This part holds the gearmotor, thrust bearing and home sensor of a mower's height adjustment. Take the lift screw's axis as datum, x toward the left chassis rail and y up.

The rail is a 30 mm square aluminium tube. Its near side is at x = 37 and its underside at y = -18. The gearmotor sits behind, with a 12 mm boss 5 mm long and four M3 threads on a 31 mm circle at 45°. In front sits the bearing housing, with a 54 mm flange bored 24 mm, held by three M4 screws on a 45 mm circle, the first at 30°. An M8 sensor passes through at (-17.2, -40), parallel to the screw.

The screw pushes or pulls with about 170 N in work, and 750 N if a cutter head jams. Clippings and rain reach the part. We build 300 a year.

The motor and bearing housing share one axis, so a single flat plate between them locates both. It is laser cut from 6 mm 5052, which welds to the aluminium rail and takes the motor's 5 mm boss within its thickness. The boss hole is reamed.

The screw's force acts 37 mm from the rail and tries to bend the plate. I therefore weld it to the rail's side and let a foot reach 24 mm under the rail. About 65 mm of plate height then resists: 750 × 37 / 390 mm³ gives 71 MPa in a jam, and 16 MPa in work. The jam figure is close to what metal softened by the weld bears, so the motor's current limit must end a jam quickly.

The bearing housing's flange covers the motor screws, so these are countersunk. The housing's M4 threads are cut straight into the plate. A leg runs down to carry the sensor in an 8.4 mm hole.

The model, in CadQuery:

```python
"""Motor bracket. Flat, about the lift screw: x points to the left rail, y upward. It is welded to the rail's side and underside."""

import math
import cadquery as cq

CLEAR = {3: 3.4, 4: 4.5, 5: 5.5, 6: 6.6, 8: 9}  # clearance holes, ISO 273
PLAY = 0.2
SENSOR_D = 8
PLATE = 6
TUB_Y = 178
SIDE_T = 4
SIDE_Y = TUB_Y + SIDE_T
BEAM = 40
BEAM_Z = 170
BEAM_TOP = BEAM_Z + BEAM / 2


def polar(r, angle, x=0):
    return x + r * math.cos(math.radians(angle)), r * math.sin(math.radians(angle))


def circle_of(d, count, start=0, x=0):
    return [polar(d / 2, start + k * 360 / count, x) for k in range(count)]


PIVOT_Z = 128
DOG_T = 10
LEVER_Y = -145
LEVER_L = 80
NUT_L = 24
LEVERS_Y = [LEVER_Y + s * (NUT_L / 2 + PLAY + DOG_T / 2) for s in (-1, 1)]
LIFT_MOTOR_BOSS = 12
LIFT_MOTOR_SCREWS, THRUST_SCREWS = circle_of(31, 4, 45), circle_of(45, 3, 30)
HOME_DROP = 40  # the home sensor under the screw; it trips at a cut of about 30, well before the lower stop


def outline(points, height):
    """A polygon through (x, y) or (x, y, corner radius)."""
    body = cq.Workplane("XY").polyline([p[:2] for p in points]).close().extrude(height)
    for p in points:
        if len(p) > 2 and p[2]:
            corner = cq.selectors.NearestToPointSelector((p[0], p[1], height / 2))
            body = body.edges(corner).fillet(p[2])
    return body


HOME_AT = (LEVER_Y - LEVERS_Y[1], -HOME_DROP)

rail, under, low = SIDE_Y + LEVER_Y, BEAM_TOP - PIVOT_Z - LEVER_L, -HOME_DROP - 13
bracket = (
    outline([(rail, 22, 2), (14, 30, 10), (-31, 30, 16), (-31, low, 10), (rail, low, 20), (rail + 24, under - 12, 4), (rail + 24, under), (rail, under)], PLATE)
    .faces(">Z")
    .workplane(origin=(0, 0, PLATE))
    .hole(LIFT_MOTOR_BOSS)
    .pushPoints(LIFT_MOTOR_SCREWS)
    .cskHole(CLEAR[3], 6.8, 90)
    .pushPoints(THRUST_SCREWS)
    .hole(4)
    .pushPoints([HOME_AT])
    .hole(SENSOR_D + 0.4)
)

result = bracket
```
